Two rope rollers need a bracket on the side of a hinge frame. Origin: hinge axis at the frame's outer face; figures are out, back, up.

- Frame: M5 threads at (back, up) 2, -38 and 13, -37; 4 mm dowels at -9, -40 and 7.5, -45. The face spans -18 to 21 back and -49.5 to -18 up.
- Front roller: centre 19.5, -17.5, -56. The free end of its axis points along 0.45, -0.85, -0.25.
- Rear roller: centre 19.5, 33, -70, axis pointing back.
- Each roller is 20 mm across and turns on an M4 shoulder screw, whose seat is 4 mm behind the roller's centre. A rope keeper beside it sweeps 24.6 mm across.
- A fixed pulley, 65 mm across, starts 25.5 mm out; stay inside it.

The rope presses the front roller with 320 N and the rear one with 150 N. The angles matter, or the rope climbs out. 20 a year.

What counts here is holding two axes at their exact angles, so both roller seats are cut in one solid piece. It is milled from 7075-T6; a folded bracket would hold the tilted axis less exactly.

A foot, 34 mm long and 19.5 mm high, lies on the frame. Two M5 screws pass through 15 mm of metal and two dowels fix the angle. In front, a block reaches 25 mm out, which leaves 0.5 mm to the pulley.

The front roller sits in a 25 mm round pocket sunk along its tilted axis. The pocket's floor is the screw's seat, and it leaves 0.2 mm round the keeper's 24.6 mm sweep. The M4 thread behind it is 9 mm deep.

The rear roller is carried by an 8 mm web that runs back and down from the foot. It ends in an 11 mm thick pad, threaded right through. Two 2.5 mm holes are drilled in the front.

CAD program (CadQuery, mm):

```python
"""Upper guide. Carries the front and the rear roller.

x runs along the hinge axis: the frame's outer face is at x = -88, and out is -x. y is back and z is up, both from the hinge axis.
"""

import cadquery as cq

PITCH = {2: 0.4, 3: 0.5, 4: 0.7, 5: 0.8, 6: 1, 8: 1.25, 10: 1}
CLEAR = {2: 2.4, 3: 3.4, 4: 4.5, 5: 5.5, 6: 6.6}
DOWEL = 4
LEAD = 0.3  # lead-in of reamed holes
BAR_Z = (-49.5, -31)
LEFT_UPRIGHT = (-88, -74.5)
ROOT_PULLEY_X = -116
ROLLER_R = 10
ROLLER_WAY = 8.5
UPPER_ROLLER = cq.Vector(ROOT_PULLEY_X + ROLLER_WAY, -17.5, -56)
UPPER_TILT = cq.Vector(-0.45, -0.85, -0.25).normalized()
UPPER_REAR_ROLLER = cq.Vector(ROOT_PULLEY_X + ROLLER_WAY, 33, -70)
GUIDE_SCREWS, GUIDE_DOWELS = [(2, -38), (13, -37)], [(-9, -40), (7.5, -45)]
ROLLER_SHOULDER = 6
KEEPER_T = 1
ROLLER_SEAT = ROLLER_SHOULDER / 2 + KEEPER_T


def block(x, y, z):
    size = [b - a for a, b in (x, y, z)]
    return cq.Workplane("XY").box(*size, centered=False).translate((x[0], y[0], z[0]))


GUIDE_WEB = (-103, -95)
GUIDE_FRONT, GUIDE_HOLES = -17, [(-99.5, -33), (-99.5, -44)]

inner, top, low = LEFT_UPRIGHT[0], -30, -63
rear = UPPER_REAR_ROLLER - cq.Vector(0, ROLLER_SEAT, 0)
corner_r = 3.2

guide = (
    cq.Workplane("YZ", origin=(GUIDE_WEB[0], 0, 0))
    .moveTo(GUIDE_FRONT, top)
    .lineTo(GUIDE_FRONT, low)
    .lineTo(rear.y - 11 - corner_r, low)
    .tangentArcPoint((rear.y - 11, low - corner_r), relative=False)
    .lineTo(rear.y - 11, rear.z - 5)
    .lineTo(rear.y, rear.z - 5)
    .lineTo(rear.y, rear.z + 5)
    .lineTo(19, top)
    .close()
    .extrude(GUIDE_WEB[1] - GUIDE_WEB[0])
    .union(block((GUIDE_WEB[1], inner), (-15, 19), (BAR_Z[0], top)))
    .union(block((-113, GUIDE_WEB[1]), (GUIDE_FRONT, -3), (low, top)))
    .union(block((-113, GUIDE_WEB[0]), (rear.y - 11, rear.y), (rear.z - 5, rear.z + 5)))
)

# front roller: clearance and a blind thread, drilled two pitches deeper
roller_mouth = cq.Workplane(cq.Plane(origin=UPPER_ROLLER + UPPER_TILT * 9, normal=UPPER_TILT))
roller_seat = cq.Workplane(cq.Plane(origin=UPPER_ROLLER - UPPER_TILT * ROLLER_SEAT, normal=UPPER_TILT))
guide = (
    guide.copyWorkplane(roller_mouth)
    .pushPoints([(0, 0)])
    .hole(2 * ROLLER_R + 5, 9 + ROLLER_SEAT)
    .copyWorkplane(roller_seat)
    .pushPoints([(0, 0)])
    .hole(4, 9)
    .pushPoints([(0, 0)])
    .hole(4 - PITCH[4], 9 + 2 * PITCH[4])
)

# rear roller
guide = (
    guide.copyWorkplane(cq.Workplane("ZX", origin=rear.toTuple()))
    .pushPoints([(0, 0)])
    .hole(4, 11)
)

guide = (
    guide.copyWorkplane(cq.Workplane("XZ", origin=(0, GUIDE_FRONT, 0)))
    .pushPoints(GUIDE_HOLES)
    .hole(2.5, 5)
)

# screws, and H7 dowel holes with a lead-in, drilled 1 deeper
guide = (
    guide.copyWorkplane(cq.Workplane("YZ", origin=(inner, 0, 0)))
    .pushPoints(GUIDE_SCREWS)
    .hole(CLEAR[5], inner - GUIDE_WEB[0])
    .pushPoints(GUIDE_DOWELS)
    .cskHole(DOWEL, DOWEL + 2 * LEAD, 90, depth=6)
    .pushPoints(GUIDE_DOWELS)
    .hole(DOWEL - 0.2, 6 + 1)
)

result = guide
```
